Emergency stop buttons sit at both ends of a robot that works among people. Each needs a recess behind the outer skin, so that passing racks and trolleys do not hit it. 600 a year.

Datum: the opening's centre, and the skin's outer face as depth 0.
- Steel skin 1.9 mm thick, with an opening 49 mm wide, 48 mm high and R10 at the corners.
- Two M4 weld studs behind the skin, 67 mm apart on the horizontal centre line; their weld flanges are 10 mm wide and 1.2 mm thick.
- Button for a 22.3 mm panel hole, with a 30 mm head that stands 21 mm above its panel. It must not stand out of the skin.
- Fingers must reach round the head to release it.
- It must stand a hard slap on the button.
- Visible part, dry rooms.

At 600 a year, and with a shape that leaves a plain two-part tool without slides, injection moulding pays. ABS gives a clean visible surface and takes a slap. It is coloured through in signal yellow, RAL 1003: ISO 13850 asks for yellow behind the red head of an emergency stop, and natural ABS is ivory. The mould parts on the rim, and 1° of draft lets the cup come off its core.

The button's height sets the depth: with the floor 22 mm below the skin's face, the head ends 1 mm inside. The recess is as large as the skin's opening, which leaves about 9 mm beside the head, too little for most fingers, but 15 mm in the four corners, where thumb and finger reach round it. There they can pull the head but hardly turn it, as a turn takes them into the narrow sides: the button must be of the kind that is released by pulling.

Walls and floor are 2.5 mm, an even thickness that fills and cools alike, with rounded corners at the floor. The button's hole is 22.3 mm.

Two ears, 4 mm thick, take the studs through 4.5 mm holes. Each has a pocket 10.6 mm wide and 1.5 mm deep, without which the stud's weld flange would hold the rim off the skin.

The model, in FreeCAD:

```python
"""Stop cup, moulded in signal yellow ABS, RAL 1003."""

import math

import FreeCAD as App
import Part
from FreeCAD import Vector

THIN = 1.9
CLEAR = {3: 3.4, 4: 4.5, 5: 5.5, 6: 6.6, 8: 9}
SIDES = (1, -1)  # right, then left; rear, then front


def both(points):
    """The points on the right, then their mirror images on the left."""
    return [(side * x, y) for side in SIDES for x, y in points]


RECESS_H = 48
RECESS_R = 10
CUP_WALL = 2.5
STOP_W = 49
STOP_DEPTH = 22
STUD_OUT, EAR_T, EAR_W = 9, 4, 14  # from a recess to its weld stud
PANEL_HOLE = 22.3


def drill(part, points, d, depth=None):
    """Holes down into the open part; through if no depth is given."""
    length = depth or 2000
    bottom = -depth if depth else -length / 2
    return part.cut([Part.makeCylinder(d / 2, length, Vector(x, y, bottom)) for x, y in points])


CUP_DRAFT = 1


def rounded_rectangle(width, height, r, inset, z):
    """A centred rectangle with round corners, drawn in by inset, at height z."""
    a, b = width / 2 - r, height / 2 - r  # corner centres
    r -= inset
    x, y = a + r, b + r
    m = r * math.sqrt(0.5)
    curves = [
        Part.LineSegment(Vector(-a, -y, z), Vector(a, -y, z)),
        Part.Arc(Vector(a, -y, z), Vector(a + m, -b - m, z), Vector(x, -b, z)),
        Part.LineSegment(Vector(x, -b, z), Vector(x, b, z)),
        Part.Arc(Vector(x, b, z), Vector(a + m, b + m, z), Vector(a, y, z)),
        Part.LineSegment(Vector(a, y, z), Vector(-a, y, z)),
        Part.Arc(Vector(-a, y, z), Vector(-a - m, b + m, z), Vector(-x, b, z)),
        Part.LineSegment(Vector(-x, b, z), Vector(-x, -b, z)),
        Part.Arc(Vector(-x, -b, z), Vector(-a - m, -b - m, z), Vector(-a, -y, z)),
    ]
    return Part.Wire([curve.toShape() for curve in curves])


def slot(centres, width, inset, z):
    """A centred slot along x, drawn in by inset, at height z."""
    a, r = centres / 2, width / 2 - inset
    curves = [
        Part.LineSegment(Vector(-a, -r, z), Vector(a, -r, z)),
        Part.Arc(Vector(a, -r, z), Vector(a + r, 0, z), Vector(a, r, z)),
        Part.LineSegment(Vector(a, r, z), Vector(-a, r, z)),
        Part.Arc(Vector(-a, r, z), Vector(-a - r, 0, z), Vector(-a, -r, z)),
    ]
    return Part.Wire([curve.toShape() for curve in curves])


def drafted(outline, sizes, depth):
    """A solid from z = 0 down to depth, narrowing by the draft."""
    inset = depth * math.tan(math.radians(CUP_DRAFT))
    return Part.makeLoft([outline(*sizes, 0, 0), outline(*sizes, inset, -depth)], True, True)


def round_bottom(solid, r, depth):
    """Fillet the edges around the bottom face."""
    return solid.makeFillet(r, [e for e in solid.Edges if e.CenterOfMass.z < -depth + 0.01])


def recess(width, depth):
    """The room inside a cup."""
    height = depth - THIN
    room = drafted(rounded_rectangle, (width, RECESS_H, RECESS_R), height)
    return round_bottom(room, 3, height)


def cup(width, depth):
    """A recess in the open part: its rim lies on z = 0 behind the shell, and two ears take the weld studs."""
    height = depth - THIN + CUP_WALL
    outside = (width + 2 * CUP_WALL, RECESS_H + 2 * CUP_WALL, RECESS_R + CUP_WALL)
    bowl = round_bottom(drafted(rounded_rectangle, outside, height), 3 + CUP_WALL, height)
    ears = drafted(slot, (width + 2 * STUD_OUT, EAR_W), EAR_T)
    part = bowl.fuse(ears).removeSplitter()
    part = part.cut(recess(width, depth))
    part = drill(part, both([(width / 2 + STUD_OUT, 0)]), CLEAR[4])
    return drill(part, both([(width / 2 + STUD_OUT, 0)]), 10.6, 1.5)


part = cup(STOP_W, STOP_DEPTH)
part = drill(part, [(0, 0)], PANEL_HOLE)

result = part.removeSplitter()
Part.show(result)
```
